Around the 15 K array of a cryopump, 215 mm across, stands a screen at about 80 K that must not touch the warm case. From the inlet's face and axis, it hangs from a cold station 89 mm across, whose foil-covered face is 237.8 mm up with six M4 threads on 74 mm, one of them on +x; a second station, 56 mm across, already hangs below when the screen goes in, the case is 356 mm inside up to 12 mm and 369 mm above, and pipes end 247 mm up. A 16 mm purge tube comes down to 232 mm at (-116, -18), a thermocouple lead passes at (128, -10), a 280 mm stiffening plate lies under the roof with a sensor screw through it at (90, -10), and four louver tabs on the wall, 45 to 71 mm up, bring in 16.5 W; the pump works in any attitude, in vacuum, and 300 are made yearly.

A can open toward the inlet screens the array from the case and carries the louver's heat up to the station. Spun OFHC copper suits both, and needs only a mandrel at 300 a year. The wall is 1.2 mm thick, with a section of 1,290 mm². Over 0.18 m it costs 16.5 x 0.18 / (0.00129 x 500) = 4.6 K.

At 342 mm inside, the wall stays 5.8 mm from the case at its closest, near the inlet. It runs to 8.6 mm from the inlet's face, so little warm case is in view. Nickel plating keeps the outside bright against the case's radiation; the inside is black, to absorb stray heat before it reaches the array.

The 60 mm centre hole passes the 56 mm station. A 24 mm hole keeps 4 mm round the purge tube, and one of 14 mm passes the lead. Another, 150 mm off the axis and beyond the stiffening plate, drains melt water when the inlet faces up. The corner is rounded 12 mm for spinning.

CAD program (FreeCAD, mm):

```python
"""Shield, drawn with its open end up.

z = 0 is the roof's inner face, 236.6 mm from the inlet's face in the pump.
The can is fitted turned half round about the x axis, so y is reversed here.
"""

import FreeCAD as App
import Part
from FreeCAD import Vector
from math import cos, radians, sin


def polar(radius, angle):
    return radius * cos(radians(angle)), radius * sin(radians(angle))


def circle(radius, angles):
    return [polar(radius, a) for a in angles]


SIX = range(0, 360, 60)
ROUGH_AT = (128, -10)
PURGE_AT = (-116, -18)
SHIELD_HOLES = circle(37, SIX)
SHIELD_T, SHIELD_R, SHIELD_ROUND = 1.2, 171, 12
SHIELD = [(30, 0), (SHIELD_R, 0), (SHIELD_R, 228)]
JUNCTION_AT = (90, -10)
SHIELD_PASSES, DRAIN = [(ROUGH_AT, 14), (PURGE_AT, 24)], ((0, 150), 14)


def holes(places, d, depth):
    return [Part.makeCylinder(d / 2, depth + 2, Vector(x, y, -depth - 1)) for x, y in places]


def make_spun(mandrel, t, radius, drilled=()):
    # The mandrel runs out along the floor, then up the wall
    (x0, z0), (x1, z1), (x2, z2) = mandrel
    cx, cz = x1 - radius, z1 + radius

    def bend(r):
        dx, dz = polar(r, -45)
        return Part.Arc(Vector(cx, 0, cz - r), Vector(cx + dx, 0, cz + dz), Vector(cx + r, 0, cz)).toShape()

    def line(a, b):
        return Part.LineSegment(Vector(a[0], 0, a[1]), Vector(b[0], 0, b[1])).toShape()

    profile = Part.Wire([
        line((x0, z0), (cx, z1)),
        bend(radius),
        line((x1, cz), (x2, z2)),
        line((x2, z2), (x2 + t, z2)),
        line((x2 + t, z2), (x1 + t, cz)),
        bend(radius + t),
        line((cx, z1 - t), (x0, z0 - t)),
        line((x0, z0 - t), (x0, z0)),
    ])
    piece = Part.Face(profile).revolve(Vector(0, 0, 0), Vector(0, 0, 1), 360)
    tools = [tool for places, d in drilled for tool in holes(places, d, t)]
    return piece.cut(tools) if tools else piece


passes = [([(x, -y)], d) for (x, y), d in [*SHIELD_PASSES, DRAIN, (JUNCTION_AT, 4.5)]]

result = make_spun(SHIELD, SHIELD_T, SHIELD_ROUND, [(SHIELD_HOLES, 4.5), *passes])
Part.show(result)
```
